Hold the navigation lidar under a robot's electronics deck, so that only its scanning head stands above the deck.

Datum: the deck's underside, at the centre of a 62 x 62 mm opening. The deck is 5 mm thick.

- The lidar's case is 60 x 60 mm and 50 mm high, and weighs 0.25 kg. Its base must sit 45 mm below the datum, which brings the case's top flush with the deck's.
- The base has two M4 threads, 8 mm deep, 18 mm left and right of centre.
- The deck has two M4 threads, 46 mm left and right on the same line.
- The cable leaves the rear face, 28 mm below the datum.

Door strips shake it; allow 5 g, so 12 N. It is dry in there. We need 300 a year.

The lidar hangs 45 mm down and needs its rear free for the cable, so I make a hat-shaped strap that is open at front and back. It is one strip of 2 mm 5052 aluminium, laser-cut and bent four times, with no tool to pay for.

Inside it is 66 mm wide, which leaves 3 mm at each side of the case. The feet reach 55 mm from the centre, and hold the deck screws at 46. The strip is 56 mm broad. The inside bend radius equals the thickness, which 5052 takes without cracking.

All four holes are 4.5 mm for M4, so the lidar can be squared up before tightening.

Strength is no issue: 12 N in the middle of the 66 mm web gives about 5 MPa. The 2 mm sheet is there for stiffness. The web bends by about 0.03 mm, so the scan stays level.

The part in build123d (millimetres):

```python
"""Lidar bracket, drawn upside down: its feet stand on z = 0, the deck's underside, and +z points down from the deck."""

import math
from build123d import *

CLEAR = {3: 3.4, 4: 4.5, 5: 5.5, 6: 6.6}
HANGING = (Align.CENTER, Align.CENTER, Align.MAX)
LIDAR_HAT = (33, 45, 55, 56, 2)
LIDAR_SCREWS = (46, 18)


def sin(angle):
    return math.sin(math.radians(angle))


def tan(angle):
    return math.tan(math.radians(angle))


def both(half):
    """An outline from its right half."""
    return half + [(-p[0], *p[1:]) for p in reversed(half) if p[0]]


def outline(corners):
    """The face inside these corners, each rounded or chamfered."""
    points, bends = [Vector(*c[:2]) for c in corners], []
    for before, at, after, corner in zip(points[-1:] + points, points, points[1:] + points[:1], corners):
        radius = corner[2] if len(corner) > 2 else 0
        u, v = (before - at).normalized(), (after - at).normalized()
        half = u.get_angle(v) / 2
        if radius > 0:
            bends.append((at + u * (radius / tan(half)), at + (u + v).normalized() * (radius / sin(half) - radius), at + v * (radius / tan(half))))
        else:
            bends += [(at - u * radius,), (at - v * radius,)]
    edges = []
    for bend, following in zip(bends, bends[1:] + bends[:1]):
        if len(bend) == 3:
            edges.append(Edge.make_three_point_arc(*bend))
        if (following[0] - bend[-1]).length > 1e-6:
            edges.append(Edge.make_line(bend[-1], following[0]))
    face = Face(Wire(edges))
    return face if face.normal_at().Z > 0 else -face


def inset(corners, by):
    """The open line through these corners, moved to its left."""
    points, moved = [Vector(*c[:2]) for c in corners], []
    ways = [(b - a).normalized() for a, b in zip(points, points[1:])]
    for u, v, at, corner in zip(ways[:1] + ways, ways + ways[-1:], points, corners):
        to = at + Vector(-u.Y - v.Y, u.X + v.X) * (by / (1 + u.dot(v)))
        moved.append((to.X, to.Y, corner[2] - by * math.copysign(1, u.cross(v).Z)) if len(corner) > 2 else (to.X, to.Y))
    return moved


def wall_section(corners, wall):
    """An even wall on the left of that line."""
    return outline(corners + inset(corners, wall)[::-1])


def drill(places, d, depth=None):
    """Holes from these places along their -z, in the part that is being built; through, if no depth is given."""
    with Locations(*places):
        if depth:
            Cylinder(d / 2, depth, align=HANGING, mode=Mode.SUBTRACT)
        else:
            Hole(d / 2)


def hat(half, height, reach, breadth, t):
    """A bracket with four bends that stands on its two feet, along x."""
    line = both([(half, height, t), (half, 0, 2 * t), (reach, 0)])
    section = wall_section(line[3:] + line[:3], t)
    return Solid.extrude(Plane.XZ.offset(-breadth / 2) * section, (0, -breadth, 0))


with BuildPart() as bracket:
    add(hat(*LIDAR_HAT))
    drill([(side * x, 0) for x in LIDAR_SCREWS for side in (-1, 1)], CLEAR[4])

result = bracket.part
```
